In a magazine of flat cartons, one upright side plate moves in and out to suit the carton's length. Two horizontal rods fixed to its back guide it and hold it up. The datum is the back of the plate at its outermost setting.

- Each rod slides in a block with a 13 mm bore, which lies from 25 to 50.4 mm behind the datum. A hand screw in the block clamps the rod from above.
- The plate moves up to 145 mm inward from the datum, and the rod must still fill the whole bore.
- The plate weighs 6 kg, shared by the two rods.
- Settings change several times a week, by hand, in board dust.
- Fifty rods a year.

The bore calls for 12.7 mm bar, which slides with 0.3 mm of play, enough for some board dust. Bright 304 bar is smooth as supplied and welds to the plate.

For length, the rod must cover the 50.4 mm to the far side of the block plus 145 mm of travel, so 195.4 mm. I saw it to 210 mm, which leaves about 15 mm showing behind the block at the innermost setting.

That setting is also the worst for bending, with 170 mm between plate and block. Half of 6 kg there gives 5 N·m, or 25 MPa, and the rod sags about 0.2 mm. So the play in the bore matters more than the rod's stiffness.

The rod stays plain, without flats or notches, so the hand screw can hold it at any length.

The model, in CadQuery:

```python
"""Side rod. The side slides on two, for the case's length.

Drawn upright: z = 0 is the end fixed to the plate's back, and +Z points away from the plate, through the block.
"""

import cadquery as cq

SIDE_ROD_LONG = 210
GUIDE_ROD = 12.7

result = cq.Workplane("XY").circle(GUIDE_ROD / 2).extrude(SIDE_ROD_LONG)
```
